- Tells an inductive switch that a floating plate has been pushed up by a carton.
- The part stands upright on the plate. Datum: the plate's top face. A 6.6 mm hole comes up through the plate on the part's axis.
- The switch is fixed to a carriage above. Its round face is 12 mm across, looks sideways at the part and lies 7.5 mm from the axis. Its centre is at height 95 with the plate at rest. Its range is 4 mm on steel.
- The plate rises up to 25 mm toward the carriage, whose flat underside is at height 115 at rest.
- The switch must be off at rest, on after about 5 mm, and stay on to the end.
- No load but shaking, in a dry, dusty hall.
- Ten a year.

The switch's range is given on steel, so the target is free-cutting steel, zinc-plated. It is 12 mm bright bar: as wide as the switch's face, and being round it needs no turning into line. The gap to the face is 7.5 − 6 = 1.5 mm, well inside the 4 mm range.

The length does the switching. At 88 mm, the top is 1 mm below the face's lower rim at rest. After 5 mm of rise it covers the lowest 4 mm of the face; the exact trip point is set by test. At the full 25 mm it still covers the whole face, and 2 mm remains to the carriage.

The bar is faced, gets 0.5 mm chamfers and is tapped M6, 14 mm deep, at its foot. One screw from below holds it.

The model, in CadQuery:

```python
"""Target pin."""

import math
import cadquery as cq

PITCH = {3: 0.5, 4: 0.7, 5: 0.8, 6: 1, 8: 1.25, 10: 1.5}
THREAD_L = {3: 8, 4: 11, 5: 11, 6: 14, 8: 16, 10: 21}  # usual depths of blind threads
LEAD_IN = 0.5
TARGET_D = 12
TARGET_H = 88


def core_depth(m, depth):
    return depth + 2.5 * PITCH[m]


def tapped(m, depth=None):
    """Blind tapped hole, going up from the origin: the thread, and the core hole under it."""
    depth = depth or THREAD_L[m]
    core_r = round(m - PITCH[m], 1) / 2
    core_l = core_depth(m, depth)
    point = core_r / math.tan(math.radians(59))
    return (
        cq.Workplane("XZ")
        .polyline([
            (0, 0),
            (m / 2, 0),
            (m / 2, depth),
            (core_r, depth),
            (core_r, core_l),
            (0, core_l + point),
        ])
        .close()
        .revolve(360, (0, 0), (0, 1))
    )


pin = (
    cq.Workplane("XY")
    .circle(TARGET_D / 2)
    .extrude(TARGET_H)
    .edges("%CIRCLE")
    .chamfer(LEAD_IN)
    .cut(tapped(6))
)

result = pin
```
